A reducer with a hollow output sits on the stub of a drive axle and must not walk along it. Something has to fill the gap between the output and the axle's shoulder.

- Stub: 17.98 mm diameter.
- Shoulder: 19.98 mm diameter, with a 0.3 mm chamfer. Take its face as zero.
- The output's end face is 6 mm from it. That face is flat from 18.6 to 29.4 mm diameter.
- A pulley's hub, 44 mm across, ends level with the shoulder.

A screw in the stub's end clamps the stack with about 5 kN. All of it turns together at up to 75 rpm, inside a closed hull that can get damp. 160 a year.

The gap sets the length at 6 mm, and the stub sets the bore at 18.1 mm, which slides on by hand. What remains open is the outside and the material.

Contact at the shoulder is narrow. Between the ring's bore edge and the shoulder's chamfer lie only 32 mm², so 5 kN gives about 155 MPa. I keep the ring's own edge breaks to 0.1 mm, since larger ones would eat into that land. At the other end the ring is 26 mm across, which covers most of the output's face and stays inside its flat part.

At the shoulder, a ring 26 mm across would also cover the pulley's hub with no clearance. A hub that stands only 0.1 mm proud would take the 5 kN in the shoulder's place, and the output would be clamped against whatever holds the pulley. So the ring's last 0.5 mm at the shoulder end is turned down to 19.8 mm diameter; this clears the hub and leaves the 32 mm² whole, but the ring has to go on that way round.

Free-cutting 303 stainless carries the pressure and needs no plating in damp air. The ring is turned from hollow bar, parted off and faced to length, so that both faces are parallel and the output is clamped square to the axle.

The part in FreeCAD (millimetres):

```python
"""Stub spacer."""

import FreeCAD as App
import Part
from FreeCAD import Vector

STUB_D = 18
AXLE_END = -62
STUB_RING_D = 26
STEP_D, STEP_L = 19.8, 0.5  # at the shoulder end, clear of the pulley's hub
REDUCER_X = 71
REDUCER_W = 66
HULL_X = 172


def about(size, middle=0):
    return middle - size / 2, middle + size / 2


def chamfered(profile):
    """The corners of a turned profile (r, z); a third number is a chamfer."""
    corners = []
    for before, p, after in zip(profile[-1:] + profile[:-1], profile, profile[1:] + profile[:1]):
        corner = Vector(p[0], 0, p[1])
        if len(p) > 2:
            for q in (before, after):
                corners.append(corner + (Vector(q[0], 0, q[1]) - corner).normalize() * p[2])
        else:
            corners.append(corner)
    return corners


def turned(profile):
    corners = chamfered(profile)
    face = Part.Face(Part.makePolygon(corners + corners[:1]))
    return face.revolve(Vector(0, 0, 0), Vector(0, 0, 1), 360)


def ring(inner, outer, z0, z1, edge=0.3):
    return [(inner / 2, z0, edge), (outer / 2, z0, edge), (outer / 2, z1, edge), (inner / 2, z1, edge)]


SLEEVE_FROM, SLEEVE_TO = about(REDUCER_W, REDUCER_X - HULL_X)  # the reducer's hollow output, along the axle
SPACER_L = AXLE_END - SLEEVE_TO  # from the output at z = 0 to the shoulder
STUB_SPACER = [*ring(STUB_D + 0.1, STUB_RING_D, 0, SPACER_L - STEP_L, 0.1)[:3], (STEP_D / 2, SPACER_L - STEP_L), *ring(STUB_D + 0.1, STEP_D, 0, SPACER_L, 0.1)[2:]]


def make_stub_spacer():
    """Between the front axle's shoulder and the reducer's output."""
    return turned(STUB_SPACER)


result = make_stub_spacer()
Part.show(result)
```
